Design the body that carries an optical encoder's shaft and detector on the back of a servo motor, 20,000 a year. The motor's mounting plane is z = 0, with z rearward. It offers a 70 mm bore, 5 mm deep rearward from that plane, and M3 threads at radius 31.2 mm at 15, 115 and 275 degrees. Two 6 x 13 x 5 bearings, with a 0.8 mm wave washer between them, start at z = -8.6; they are bonded in, and the shaft's head turns below z = -10.7. The detector board, a sector with an inner radius of 10 mm, lies at z = 4.5 and is held by M2 screws at radius 22.2 mm at 246 and 338 degrees. Its sensor must stay 0.4 mm from the code disc, whose height the bearings set. The disc lies at z = 6.8 on a hub 15 mm across, which turns above z = 4.3. A 55 mm ring that carries the main board stands at z = 3, with M2 screws at radius 22.6 mm at 0, 135 and 225 degrees. The air reaches about 100 °C.

The 0.4 mm optical gap rules this piece. The bearing seat's floor sets the disc and the detector's faces set the sensor, so both are turned in one holding, each within 0.02 mm. The blank is die-cast A380, which suits the volume.

A 19 mm barrel hangs into the motor and ends at z = -9.8, 0.9 mm above the shaft's head. Its seat is 13.02 mm, with 0.02 mm for the bond, and a 1.2 mm lip stops the first bearing.

Round the seat stands a collar, turned to 19.95 mm. It centres the detector board, and so puts the sensor on the track's radius. The board rests at z = 4.5 on the collar's narrow ledge and on two bosses with M2 threads.

The rim is 69.95 mm across, 0.05 under the motor's bore, and 3.8 mm thick. A recess 0.8 mm deep in it locates the 55 mm ring, and the three mounting holes lie outside that recess.

CAD program (build123d, mm):

```python
"""Encoder housing. The detector's pilot and bosses are turned in one holding with the bearings' seat, which sets the disc's height."""

import functools
import math
from build123d import *

DRAFT = 1  # lean's default; no face of this part uses it
CORE_DRAFT = 2.5  # the barrel's outside and the screw bosses
STOCK = 0.7
PILOT_PLAY = 0.05
EDGE_BREAK = 0.3
NECK_BORE = 70
ENCODER_BEARING = (6, 13, 5, 8.2)
MOUNT_RADIUS, MOUNT_ANGLES = 31.2, (15, 115, 275)
BASE_T, RIM_T, BARREL_D, BARREL_LIP = 3, 3.8, 19, 1.2
ENCODER_BEARING_Z = -8.6
BOND_PLAY = 0.02
ENCODER_SEAT_D = ENCODER_BEARING[1] + BOND_PLAY
DETECTOR_Z = 4.5
DETECTOR_RADII = (10, 25.4)
DETECTOR_PILOT_D, DETECTOR_PILOT_BORE, DETECTOR_PILOT_Z = 2 * DETECTOR_RADII[0] - PILOT_PLAY, 17, 5.5  # it sets the sensor on the track's radius
DETECTOR_SCREW_RADIUS = 22.2
DETECTOR_SCREW_ANGLES = (246, 338)
HOLDER_D = 55
HOLDER_RADIUS = 22.6
HOLDER_ANGLES = (0, 135, 225)
M3_HOLE = 3.4


def polar(radius, angle):
    return radius * math.cos(math.radians(angle)), radius * math.sin(math.radians(angle))


def lean(depth, draft=DRAFT):
    return depth * math.tan(math.radians(draft))


def outline(*corners):
    """A face through corners (x, y) or (x, y, radius)."""
    face = Face(Wire.make_polygon([c[:2] for c in corners]))
    for x, y, radius in (c for c in corners if len(c) == 3):
        face = face.fillet_2d(radius, [face.vertices().sort_by_distance((x, y, 0))[0]])
    return face if face.normal_at().Z > 0 else -face


def section(*corners):
    """The half section of a round body, through corners (r, z) or (r, z, radius)."""
    return Plane.XZ * outline(*corners)


def post(top_d, z0, z1, draft=CORE_DRAFT):
    """A round boss with draft, from its root at z0 to its top at z1."""
    return Solid.revolve(section((0, z0), (top_d / 2 + lean(abs(z1 - z0), draft), z0), (top_d / 2, z1), (0, z1)), 360, Axis.Z)


@functools.cache
def encoder_casting():
    rim, recess, barrel, bore = NECK_BORE / 2 + STOCK, HOLDER_D / 2, BARREL_D / 2, ENCODER_BEARING[1] / 2
    low, pilot, well = ENCODER_BEARING_Z - BARREL_LIP, (DETECTOR_PILOT_D + STOCK) / 2, DETECTOR_PILOT_BORE / 2
    with BuildPart() as casting:
        revolve(section((bore - 1.2, low), (barrel, low, 0.6), (barrel + lean(-low, CORE_DRAFT), 0.3, 1), (recess - 1, 0.3), (recess - 0.5, -STOCK), (rim, -STOCK), (rim - 0.15, RIM_T),
                        (recess + 0.05, RIM_T), (recess, BASE_T), (pilot + 0.15, BASE_T, 0.5), (pilot, DETECTOR_PILOT_Z), (well + 0.15, DETECTOR_PILOT_Z), (well, BASE_T, 0.5),
                        (bore - 0.3, BASE_T), (bore - 0.8, ENCODER_BEARING_Z + STOCK), (bore - 1.25, ENCODER_BEARING_Z + STOCK)), Axis.Z)
        with Locations(*[polar(DETECTOR_SCREW_RADIUS, a) for a in DETECTOR_SCREW_ANGLES]):
            add(post(4.6, BASE_T, DETECTOR_Z + STOCK))
    return casting.part


rim, bore, low, pilot = (NECK_BORE - PILOT_PLAY) / 2, ENCODER_SEAT_D / 2, ENCODER_BEARING_Z - BARREL_LIP, DETECTOR_PILOT_D / 2
with BuildPart() as housing:
    add(encoder_casting())
    revolve(section((pilot - EDGE_BREAK, DETECTOR_PILOT_Z), (pilot, DETECTOR_PILOT_Z - EDGE_BREAK), (pilot, DETECTOR_Z), (rim, DETECTOR_Z), (rim, DETECTOR_PILOT_Z)), Axis.Z, mode=Mode.SUBTRACT)
    revolve(section((HOLDER_D / 2 - 2, 0), (rim, 0), (rim, RIM_T - 0.3), (rim - 0.3, RIM_T), (rim + 2, RIM_T), (rim + 2, -2), (HOLDER_D / 2 - 2, -2)), Axis.Z, mode=Mode.SUBTRACT)
    revolve(section((0, low), (bore - 0.8, low), (bore - 0.8, ENCODER_BEARING_Z), (bore, ENCODER_BEARING_Z), (bore, BASE_T - 0.3), (bore + 0.3, BASE_T), (0, BASE_T)), Axis.Z, mode=Mode.SUBTRACT)
    with Locations(*[polar(MOUNT_RADIUS, a) for a in MOUNT_ANGLES]):
        Hole(M3_HOLE / 2)
    with Locations(*[polar(HOLDER_RADIUS, a) for a in HOLDER_ANGLES], *[polar(DETECTOR_SCREW_RADIUS, a) for a in DETECTOR_SCREW_ANGLES]):
        Hole(1)  # tapped M2

result = housing.part
```
